Two toothed belts run in the side of a robot's wrist, where the arm may brush against fixtures and is hosed down; their room needs a closure, 1,500 a year. The wrist's rim lies at x=0 (x outward, y rearward from the tilt axis, z up). Its outline wraps a circle of radius 62 at the origin and two of radius 35 at (y,z)=(285,±41); it is 13 mm wide and carries a gasket 0.8 mm thick when clamped. M5 threads lie 6.5 mm inside the outline: on both flanks at y=35, 110, 185 and 260, one at the rear end, and three round the nose at 0° and ±55°. Pulleys up to 74 mm across at y=0 and 260 stand out to x=21, and a belt reaches 51 mm sideways at y=196. A gauge with a 17 mm cap at (60,0) must be reachable with the closure on.

Knocks and hosing ask for a stiff shell with a flat rim, so I cast it in A356 in sand, with a 6 mm floor. Only the rim, the screw holes and the gauge port are machined.

The inner floor lies 24 mm from the wrist's rim, which leaves 3 mm over the pulleys. The shell's own rim is 18 mm wide. It covers the whole gasket and still has room for the screw heads.

Twelve M5 screws press the gasket all round. Their heads sit in 15 mm counterbores on 9 mm of metal, so short screws do. The bores lie near the edge and open through the outer side, but at least 4 mm of wall remains toward the belts.

The outside has 1.5° of draft and the core 3°, and the outer edge is rounded to 22 mm so that it slides off obstacles. A 32 mm port over the gauge takes a plug.

The part in build123d (millimetres):

```python
"""Belt cover. The wrist's rim, here called the cheek's, lies at x = -98, and outward is -x; y and z are the brief's."""

import math
from collections import namedtuple
from functools import cache
from build123d import *

DRAFT = 1.5
STOCK = 2  # on cast faces that are machined
LEAD_IN = 0.5
SQUEEZE = 0.2  # of a gasket 1 thick
CLEARANCE = {3: 3.4, 4: 4.5, 5: 5.5, 6: 6.6, 8: 9, 10: 11, 12: 13.5, 20: 22}
CHEEK_X = -98
CHEEK_OUTLINE, CHEEK_RIM = [(0, 0, 62), (285, -41, 35), (285, 41, 35)], 13  # y, z, radius
GAUGE_PORT_D = 32  # in the belt cover, over the zeroing cartridge
GASKET_T, COVER_X, COVER_T, COVER_RIM, COVER_EDGE_R, COVER_GRIP = 1, -128, 6, 18, 22, 9
COVER_SCREW_Y = (35, 110, 185, 260)
NOTCH_R = 60
X = Vector(1, 0, 0)
Z = Vector(0, 0, 1)
CUT = Mode.SUBTRACT
Hole = namedtuple("Hole", "at d depth tap thread flat", defaults=(0, 0, False))  # at: its z points out of the mouth
Seat = namedtuple("Seat", "at steps cored over")  # steps: (diameter, depth); over: how much metal stands above its face


def sin(degrees):
    return math.sin(math.radians(degrees))


def cos(degrees):
    return math.cos(math.radians(degrees))


def tan(degrees):
    return math.tan(math.radians(degrees))


def at(point, way, x=None):
    """A place whose z points along way."""
    return Plane(Vector(point), x or (X if abs(Vector(way).X) < 1e-6 else Z.cross(way).cross(way) * -1), way).location


def up(z):
    return Pos(0, 0, z)


def turned(points, place=Pos(), angle=360):
    """The section (radius, z) swept round z."""
    return place * Solid.revolve(Face(Wire.make_polygon([(r, 0, z) for r, z in points])), angle, Axis.Z)


def wrap(circles, grow=0):
    """Round circles (u, v, radius; negative for a hollow corner), anticlockwise: each arc's start, middle, end and radius."""
    circles = [(u, v, r + grow) for u, v, r in circles]
    ways = [math.atan2(b[1] - a[1], b[0] - a[0]) - math.acos((a[2] - b[2]) / math.hypot(b[0] - a[0], b[1] - a[1])) for a, b in zip(circles, circles[1:] + circles[:1])]
    arcs = []
    for (u, v, r), a, b in zip(circles, ways[-1:] + ways[:-1], ways):
        sweep = (b - a) % math.tau if r > 0 else -((a - b) % math.tau)
        arcs.append((*[(u + r * math.cos(a + sweep * f), v + r * math.sin(a + sweep * f)) for f in (0, 0.5, 1)], r))
    return arcs


def outline(circles, grow=0):
    arcs, edges = wrap(circles, grow), []
    for arc, after in zip(arcs, arcs[1:] + arcs[:1]):
        edges += [Edge.make_three_point_arc(*arc[:3]), Edge.make_line(arc[2], after[0])]
    return Wire(edges)


def prism(circles, z0, z1, place=Pos(), grow=0, draft=0):
    """The outline from z0 to z1, narrowing toward z1 by the draft."""
    if not draft:
        return place * Solid.extrude(up(z0) * Face(outline(circles, grow)), Z * (z1 - z0))
    return place * Solid.extrude_taper(up(z0) * Face(outline(circles, grow)) if z1 > z0 else -(up(z0) * Face(outline(circles, grow))), Z * (z1 - z0), draft)


def bored(places, d, depth, flat=False):
    return [Hole(p, d, depth, flat=flat) for p in places]


def hole_shape(h):
    point = 0 if h.flat else h.d / 2 / tan(59)
    thread = [(h.d / 2, -h.thread), (h.tap / 2, -h.thread)] if h.tap and h.thread < h.depth else [(h.tap / 2, -h.depth)] if h.tap else []
    return turned([(0, -h.depth - point), (h.d / 2, -h.depth), *thread, ((h.tap or h.d) / 2, LEAD_IN), (0, LEAD_IN)], h.at)


def seat_shape(s):
    """A face or a stepped bore; each bore has a lead-in."""
    points, top = [(0, s.over)], s.over
    for d, depth in s.steps:
        points += [(d / 2 + LEAD_IN, top), (d / 2, top - LEAD_IN)] if top <= 0 else [(d / 2, top)]
        points.append((d / 2, top := -depth))
    return turned(points + [(0, top)], s.at)


def machine(*features):
    """Cuts seats and holes from the part that is being built."""
    for group in features:
        add([seat_shape(f) if isinstance(f, Seat) else hole_shape(f) for f in group], mode=CUT)


SIDE = Plane.YZ.location  # u along y, v along z, depth along x


def cover_screws():
    """Along the middle of the cheek's rim."""
    (_, _, (y0, z0), _), ((y1, z1), _, (back, _), _), _ = wrap(CHEEK_OUTLINE, -CHEEK_RIM / 2)
    nose = CHEEK_OUTLINE[0][2] - CHEEK_RIM / 2
    points = [(y, side * (z0 + (z1 - z0) * (y - y0) / (y1 - y0))) for y in COVER_SCREW_Y for side in (-1, 1)]
    points += [(back, 0), (-nose, 0), *((-nose * cos(55), side * nose * sin(55)) for side in (-1, 1))]
    return [at((CHEEK_X, y, z), -X, Z) for y, z in points]


GASKET_GAP = GASKET_T - SQUEEZE
COVER_FACE_X = CHEEK_X - GASKET_GAP
COVER_HOLES = (bored([p * up(CHEEK_X - COVER_X) for p in cover_screws()], 15, COVER_FACE_X - COVER_X - COVER_GRIP, True)
               + bored([p * up(GASKET_GAP + COVER_GRIP) for p in cover_screws()], CLEARANCE[5], COVER_GRIP + 1))
COVER_PORT = at((COVER_X, NOTCH_R, 0), -X, Z)
COVER_HOLES += bored([COVER_PORT], GAUGE_PORT_D, COVER_T + 0.5, True)


@cache
def cover_casting():
    """The belt cover as cast, and its core."""
    with BuildPart() as hollow:
        add(prism(CHEEK_OUTLINE, COVER_FACE_X + STOCK + 1, COVER_X + COVER_T, SIDE, -COVER_RIM, 3))
        fillet(hollow.faces().sort_by(Axis.X)[0].edges(), 7)
    with BuildPart() as cover:
        add(prism(CHEEK_OUTLINE, COVER_FACE_X + STOCK, COVER_X, SIDE, draft=DRAFT))
        fillet(cover.faces().sort_by(Axis.X)[0].edges(), COVER_EDGE_R)
    return cover.part, hollow.part


outer, room = cover_casting()
with BuildPart() as cover:
    add(outer)
    add(room, mode=CUT)
    split(bisect_by=Plane.YZ.offset(COVER_FACE_X), keep=Keep.BOTTOM)
    machine(COVER_HOLES)

result = cover.part
```
